- Holds a small gear motor and the eccentric that it turns, between two frame cheeks 17.5 mm apart, in an elbow lock.
- Datum: the motor's axis, which lies 6.7 mm from one cheek (the left one, seen from the motor's side), and the motor's face.
- Motor: 12 mm case, nose M6 x 0.5, 2.5 long; peak torque 0.3 N m.
- Eccentric, on the side away from the motor: journal 5.46 mm, from 2.7 to 6.7 mm beyond the motor's face, where its cam begins. It must turn 190° and stop at both ends.
- Its stop pin: 2 mm, at radius 4.7, reaching back to 4.3 mm from the motor's face. It swings through the lower side, from 5° above horizontal to 5° above horizontal.
- Each cheek has an upright slot 2.56 x 8.56, 1.6 deep, centred 1.25 mm from the motor's face at axis height.
- Room: 8.2 mm above the axis, 8.5 below.
- 200 a year, in a dry housing.

Motor and eccentric must share one axis, so one bore serves both. It is reamed 5.5 mm right through, then tapped M6 x 0.5 for 3.3 mm from the motor's side. The remaining 3.2 mm is the eccentric's bearing. It takes the cam's side load, and the motor's shaft gives only torque.

At peak torque the stop pin pushes with 0.3 / 0.0047 = 64 N. It runs in an arc slot 2.1 wide and 2.5 deep, whose ends are the stops. The slot leaves 0.9 mm to the bore, 0.95 to the end at the nearer cheek and 1.45 to the lower edge, so I use 7075-T6.

The block is 17.5 x 15.2 x 6.5 mm, milled from bar. A round-ended tab on each end, 2.5 thick and 1.4 long, drops into the cheeks' slots. The tabs place the plate and take the motor's torque without screws, since the cheeks close on it from both sides. At one of the two stops that torque tends to unscrew the motor from the plate, so its nose is set with a removable thread-locker, and the bearing is wiped clean before the eccentric goes in.

CAD program (build123d, mm):

```python
"""Lock plate. The motor is screwed into one end of its bore, and the eccentric runs in the other.
x runs from cheek to cheek, y up and z toward the motor, whose axis lies at x = 0.7, y = 0, and whose face lies at z = 6.5."""

import math
from build123d import *

LOCK_CHEEK = (-13.5, -6)
PLAIN_CHEEK = (11.5, 17.5)
LOCK_MOTOR_AT, LOCK_PLATE_T, LOCK_PLATE_SPAN, LOCK_TAB = (-2.5, 0.7, 17), 6.5, (-7.2, 8), (6, 2.5, 1.4)  # the tabs' length between the centres of their round ends, thickness and reach
CAM_JOURNAL = 5.5
OVER_CENTRE, CAM_STOP, CAM_STOP_R, CAM_SLOT_DEPTH = 5, (2, 5), 4.7, 2.5  # it rests so far past each dead centre, where its pin meets an end of the plate's slot
UNLOCKED = 180 + 2 * OVER_CENTRE
MOTOR_NOSE = 2.5
X = Vector(1, 0, 0)
Z = Vector(0, 0, 1)
PITCH = {2: 0.4, 2.5: 0.45, 3: 0.5, 3.5: 0.6, 4: 0.7, 6: 0.5}  # M6 is the motors' fine thread


def polar(r, angle, centre=(0, 0)):
    return centre[0] + r * math.cos(math.radians(angle)), centre[1] + r * math.sin(math.radians(angle))


def corners(points):
    """The corners of a profile whose points may carry a chamfer."""
    out = []
    for before, point, after in zip(points[-1:] + points[:-1], points, points[1:] + points[:1]):
        if len(point) == 2:
            out.append(point)
        else:
            out += [tuple(p + (q - p) * point[2] / math.dist(point[:2], other[:2]) for p, q in zip(point[:2], other)) for other in (before, after)]
    return out


def profile(points):
    """Half a section through a turned piece."""
    return Face(Wire.make_polygon([(r, 0, z) for r, z in corners(points)]))


def outline(points, plane=Plane.XY):
    """A flat shape whose points may carry a corner radius."""
    area = sum(p[0] * q[1] - p[1] * q[0] for p, q in zip(points, points[1:] + points[:1]))
    face = Face(Wire.make_polygon([p[:2] for p in (points if area > 0 else points[::-1])]))
    for x, y, radius in (p for p in points if len(p) == 3):
        face = face.fillet_2d(radius, [face.vertices().sort_by_distance((x, y, 0))[0]])
    return plane * face


def belt(a, ra, b, rb):
    """Two circles and the tangents between them."""
    way = math.degrees(math.atan2(b[1] - a[1], b[0] - a[0]))
    side = math.degrees(math.acos((ra - rb) / math.dist(a, b)))
    p, q, r, s = polar(ra, way + side, a), polar(ra, way - side, a), polar(rb, way - side, b), polar(rb, way + side, b)
    return Face(Wire([Edge.make_three_point_arc(p, polar(ra, way + 180, a), q), Edge.make_line(q, r), Edge.make_three_point_arc(r, polar(rb, way, b), s), Edge.make_line(s, p)]))


def spun(points, start=(0, 0, 0), way=Z):
    return Plane(start, z_dir=way) * Solid.revolve(profile(points), 360, Axis.Z)


def remove(*solids):
    for solid in solids:
        add(solid, mode=Mode.SUBTRACT)


def hole(at, way, d, depth, tap=0, sink=0, ream=False):
    """A drilled hole; tap is the thread's length, sink the diameter of a countersink."""
    return dict(at=tuple(Vector(at)), way=tuple(Vector(way)), d=d, depth=depth, tap=tap, sink=sink, ream=ream)


def drill(holes):
    for h in holes:
        r = h["d"] / 2
        core = r - PITCH[h["d"]] / 2 if h["tap"] else r
        mouth = [(h["sink"] / 2, 0), (r, h["sink"] / 2 - r)] if h["sink"] else [(r, 0)]
        thread = [(r, h["tap"]), (core, h["tap"])] if h["tap"] else []
        remove(spun([(0, 0), *mouth, *thread, (core, h["depth"]), (0, h["depth"] + 0.6 * core)], h["at"], h["way"]))


def lock_tab(centre, play=0.0):
    return belt(*(v for side in (-1, 1) for v in ((centre[0], centre[1] + side * LOCK_TAB[0] / 2), LOCK_TAB[1] / 2 + play)))


LOCK_PLATE_BORE = hole((LOCK_MOTOR_AT[1], 0, LOCK_PLATE_T), -Z, CAM_JOURNAL, LOCK_PLATE_T + 1.5, ream=True)
LOCK_PLATE_THREAD = hole(LOCK_PLATE_BORE["at"], -Z, 6, LOCK_PLATE_T + 1.5, tap=MOTOR_NOSE + 0.8)


def lock_plate_faces(y):
    """The plate's section and a tab's, on the cheek's face, which lies at x = y."""
    plane, (low, high) = Plane((y, 0, 0), x_dir=Z, z_dir=-X), LOCK_PLATE_SPAN
    return outline([(0, low), (LOCK_PLATE_T, low), (LOCK_PLATE_T, high), (0, high)], plane), plane * lock_tab((LOCK_PLATE_T - LOCK_TAB[1] / 2, 0))


def stop_slot():
    with BuildSketch() as sketch:
        with Locations((LOCK_MOTOR_AT[1], 0)):
            SlotArc(Edge.make_circle(CAM_STOP_R, start_angle=180 - OVER_CENTRE, end_angle=180 - OVER_CENTRE + UNLOCKED), CAM_STOP[0] + 0.1)
    return sketch.sketch.face()


(section, outer_tab), (_, inner_tab) = lock_plate_faces(LOCK_CHEEK[1]), lock_plate_faces(PLAIN_CHEEK[0])
with BuildPart() as plate:
    extrude(section, PLAIN_CHEEK[0] - LOCK_CHEEK[1], dir=X)
    extrude(outer_tab, LOCK_TAB[2], dir=-X)
    extrude(inner_tab, LOCK_TAB[2], dir=X)
    extrude(stop_slot(), CAM_SLOT_DEPTH, dir=Z, mode=Mode.SUBTRACT)
    drill([LOCK_PLATE_THREAD])

result = plate.part
```
